A removable bin hangs behind the post of a garden cart, and this part is the frame that it hangs in. Take the bin's vertical axis as datum. The bin's rim is 231 mm wide and 201 mm deep, with 24.5 mm corners, and must be carried all round from below. Under the rim, centring ribs measure 224 x 194 mm and need about 1 mm of play on each side.

The frame's front is held to the post by two M6 screws with 6.4 mm square necks, one above the other, 28 mm apart. They enter from inside the frame and must not turn while their knobs are tightened. A brace will be welded on the front face, reaching 87 mm to each side of the middle.

The bin holds 8 kg, and the load may hang at the far side. Outdoor use; 20,000 a year.

The bin needs a closed edge to hang on, so this is a ring of S355 strip, 45 x 2 mm, pierced and cropped flat, folded at four corners, butt welded and powder coated. Outside it measures 230 x 200 mm with 24 mm corners. That puts its edge under the rim and leaves the ribs 1 mm of play on each side.

The front band is twisted hardest just beyond the brace. With 80 N at the far side, each half takes 80 x 200 / 2 = 8,000 Nmm. The shear is 3 x 8,000 / (45 x 2²) = 133 N/mm², against about 205 at yield.

Two 6.8 mm square holes, 28 mm apart, hold the screws' necks. The weld seam is in the middle of one side, on a flat length away from the folds and the screws.

The part in CadQuery (millimetres):

```python
"""Rear hoop."""

import cadquery as cq

SQUARE, SQUARE_R = 6.8, 0.5  # square holes keep the screws from turning
BAND_W, BAND_T = 45, 2
REAR_W = 230
REAR_D = 200
REAR_R = 24
SEAM_W, SEAM_DEPTH = 1, 0.15  # the line left by the butt weld that closes the rear hoop
JOINT_PITCH = 28

inside = (
    cq.Workplane("XY")
    .box(REAR_W - 2 * BAND_T, REAR_D - 2 * BAND_T, BAND_W)
    .edges("|Z")
    .fillet(REAR_R - BAND_T)
)
seam = cq.Workplane("XY", origin=(REAR_W / 2, 0, 0)).box(2 * SEAM_DEPTH, SEAM_W, BAND_W)
square = cq.Sketch().rect(SQUARE, SQUARE).vertices().fillet(SQUARE_R)
holes = (
    cq.Workplane("XZ")
    .pushPoints([(0, -JOINT_PITCH / 2), (0, JOINT_PITCH / 2)])
    .placeSketch(square)
    .extrude(REAR_D)
)

hoop = (
    cq.Workplane("XY")
    .box(REAR_W, REAR_D, BAND_W)
    .edges("|Z")
    .fillet(REAR_R)
    .cut(inside)
    .cut(seam)
    .cut(holes)
)

result = hoop
```
